- Job: one lever of a pair of lazy tongs that picks up a light ball. A small cylinder works its rear end, and a jaw hangs from its front end.
- Datum: the cylinder's peg, at the rear.
  - At 0: a split 4.5 mm peg pushes through and rocks. Its barbs spring out 4.8 mm from the cylinder's flange.
  - At 82.5 mm: a 4.9 mm wooden dowel, on which the lever turns.
  - At 165 mm: a 5.49 mm screw, held fast here; the jaw turns on it.
- A second lever crosses it with 0.1 mm between their faces, so nothing may stand proud on that side.
- Load: up to 19 N at the rear peg, if the tongs open against an obstacle.
- 10,000 a year. The kit's other straight members share a 7.5 mm hole pitch and number 140,000 a year.

All three joints fall on the 7.5 mm pitch, so this lever can come from the same injection mould as the other members, in ABS, with a stop that ends it after 23 holes. It is 176 mm long and ends in half a hole.

The standard hole has teeth closing to 4.7 mm. At the rear they let the 4.5 mm peg rock. At the front the 5.49 mm screw cuts its thread 0.4 mm deep in them, so no nut is needed. Only the middle hole is reamed, to 5.5 mm, to turn on the dowel.

The 4.5 mm thickness lets the barbs open behind the strip with 0.3 mm to spare. Both faces are flat for the crossing lever. At the pivot, 19 N × 82.5 mm over 63 mm³ gives 25 MPa; ABS yields at about 40.

The part in FreeCAD (millimetres):

```python
"""Upper tong strip."""

import math
import FreeCAD as App
import Part
from FreeCAD import Vector

PITCH = 7.5
HOLE_D = 5.2
TEETH, TOOTH_W, TOOTH_TIP_D = 6, 1.3, 4.7  # the teeth are crush ribs, 0.2 tight on a dowel
LEAD_IN_D = 5.8
LEAD_IN = 0.7
REAMED_D = 5.5  # a hole that turns on a dowel
DRAFT, PIN_DRAFT = 1, 0.55  # degrees
STRIP_HOLES, STRIP_W, STRIP_T = 40, 10, 4.5
TONG_HOLES, TONG_PIVOT = 23, 11


def slope(length, angle=PIN_DRAFT):
    return length * math.tan(math.radians(angle))


def toothed_hole(depth):
    """The room of one toothed hole, centred on the origin: six teeth between grooves, and a lead-in at each mouth.
    The grooves are straight in a strip."""
    root, tip, mouth = HOLE_D / 2 - slope(depth / 2), TOOTH_TIP_D / 2, LEAD_IN_D / 2
    root_half = math.asin(TOOTH_W / 2 / root)  # half a tooth's angle at its root and at its tip
    tip_half = math.asin(TOOTH_W / 2 / tip)
    step = 2 * math.pi / TEETH

    def at(radius, angle):
        return Vector(radius * math.cos(angle), radius * math.sin(angle), -depth / 2)

    edges = []
    for k in range(TEETH):
        a = (k + 0.5) * step
        edges += [
            Part.LineSegment(at(root, a - root_half), at(tip, a - tip_half)).toShape(),
            Part.Arc(at(tip, a - tip_half), at(tip, a), at(tip, a + tip_half)).toShape(),
            Part.LineSegment(at(tip, a + tip_half), at(root, a + root_half)).toShape(),
            Part.Arc(at(root, a + root_half), at(root, a + step / 2), at(root, a + step - root_half)).toShape(),
        ]
    hole = Part.Face(Part.Wire(edges)).extrude(Vector(0, 0, depth))
    lower = Part.makeCone(mouth, mouth - LEAD_IN, LEAD_IN, Vector(0, 0, -depth / 2))
    upper = Part.makeCone(mouth - LEAD_IN, mouth, LEAD_IN, Vector(0, 0, depth / 2 - LEAD_IN))
    return hole.fuse([lower, upper]).removeSplitter()


def make_strip():
    """Along +x, with hole 0 at the origin."""

    def outline(z):
        inset = slope(abs(z), DRAFT)
        x0, x1 = -PITCH / 2 + inset, (STRIP_HOLES - 0.5) * PITCH - inset
        y = STRIP_W / 2 - inset
        return Part.makePolygon([Vector(x0, -y, z), Vector(x1, -y, z), Vector(x1, y, z), Vector(x0, y, z),
                                 Vector(x0, -y, z)])

    strip = Part.makeLoft([outline(-STRIP_T / 2), outline(0), outline(STRIP_T / 2)], True, True)
    hole = toothed_hole(STRIP_T)
    return strip.cut([hole.translated(Vector(k * PITCH, 0, 0)) for k in range(STRIP_HOLES)])


holes = TONG_HOLES

part = make_strip()
offcut = Part.makeBox(STRIP_HOLES * PITCH, 2 * STRIP_W, 2 * STRIP_T, Vector(holes * PITCH, -STRIP_W, -STRIP_T))
part = part.cut(offcut)
part = part.cut(Part.makeCylinder(REAMED_D / 2, STRIP_T, Vector(TONG_PIVOT * PITCH, 0, -STRIP_T / 2)))

result = part
Part.show(result)
```
